On the tail of a small submersible sits the end fitting of its tether, which also locks it into a dock. Measure z from the tail face. The tether is 4 mm thick, has an aramid core, must not be bent tighter than 25 mm across at work, leaves away from the tail and can pull with 250 N; its 10 mm plug stands 12 mm out of the tail, and the fitting goes over it. A fixed yoke round the fitting, with an 18.3 mm bore, holds it by one M4 cross screw whose axis lies at z = 6, 9 mm off centre. The dock has an 18.6 mm throat. There, two sprung hooks, 6 mm wide and 2.5 thick, close to 6 mm from the axis with their holding faces at z = 33.8, and must be pushed apart by the fitting as it enters. In the dock they carry 100 N. It meets sea water and knocks; 20 a year.

All its working faces are round, so the hooks catch it however it is rolled, and it is simply turned from 18 mm stainless 316.

From the tip, a cone grows from 9.6 to 18 mm and spreads the hooks. Behind the head, at z = 35, they drop in beside an 11 mm neck with 1.2 mm to spare and overlap the head by 3 mm. The shoulder after the neck is tapered, so it passes the throat even when askew.

A 10.1 mm pocket, 20 mm deep, takes the plug; in the last 8 mm the splayed aramid is potted. The bore then narrows to 4.5 mm in a square step, so a pull presses the potting against 64 mm² of metal, at 3.9 MPa, instead of hanging on its bond to the wall alone. The bore's mouth is flared for the tether with a radius of 13 mm, which bends it 26 mm across; a radius of 8 mm would bend it 16 mm across instead of 25. The flare starts at z = 37.1 and opens by 2 mm a side. More than 32° off the axis the tether still turns on the rim, so hard pulls must stay within that.

A 4.15 mm groove, 2 mm deep, holds the cross screw. The wall under it, 1.95 mm, is the weakest section: 250 N on 74 mm² is 3.4 MPa. As the screw holds it 9 mm off centre, bending adds up to 2250 N mm on 196 mm³, or 11.5 MPa. A pull 32° off the axis also drags the tip sideways with 132 N, 38 mm from the screw, which adds up to 5030 N mm more, or 26 MPa. Together that is 41 MPa, far below the 200 MPa or so at which 316 yields.

The part in build123d (millimetres):

```python
"""Bullet. The tether's aramid is splayed and potted in its pocket, behind the plug; the yoke's screw lies in its groove."""

import math
from build123d import *

TAIL_X = 162
BULLET_D, BULLET_NECK, BULLET_NOSE, BULLET_BORE, BULLET_FLARE = 18, 11, 9.6, 4.5, 13
SHOULDER_X = 183
NECK_X = 189
HEAD_X = 197
CONE_X = 199.5
BULLET_TIP = 206
YOKE_X = 168
YOKE_GROOVE = 4.15
ROV_PLUG_D = 10
BULLET_POCKET = 20


def bullet_outline():
    """(radius, z) from the back to the tip; z = 0 lies on the submersible's tail. The shoulder is tapered, and passes the throat askew."""
    r, neck = BULLET_D / 2, BULLET_NECK / 2
    return [(r - 0.5, 0), (r, 0.5), *[(radius, x - TAIL_X) for radius, x in (
        (r, SHOULDER_X), (neck, NECK_X), (neck, HEAD_X), (r, HEAD_X), (r, CONE_X), (BULLET_NOSE / 2, BULLET_TIP))]]


FLARE_L = math.sqrt(BULLET_FLARE ** 2 - (BULLET_FLARE - 2) ** 2)  # the tether's way opens by 2 mm a side

tip, way, pocket = BULLET_TIP - TAIL_X, BULLET_BORE / 2, (ROV_PLUG_D + 0.1) / 2
with BuildPart() as bullet:
    with BuildSketch(Plane.XZ):
        with BuildLine():
            Polyline((way, tip - FLARE_L), (way, BULLET_POCKET), (pocket, BULLET_POCKET), (pocket, 0), *bullet_outline(), (way + 2, tip))
            TangentArc((way, tip - FLARE_L), (way + 2, tip), tangent=(0, 1))
        make_face()
        with Locations((BULLET_D / 2, YOKE_X - TAIL_X)):
            Rectangle(4, YOKE_GROOVE, mode=Mode.SUBTRACT)
    revolve(axis=Axis.Z)

result = bullet.part
```
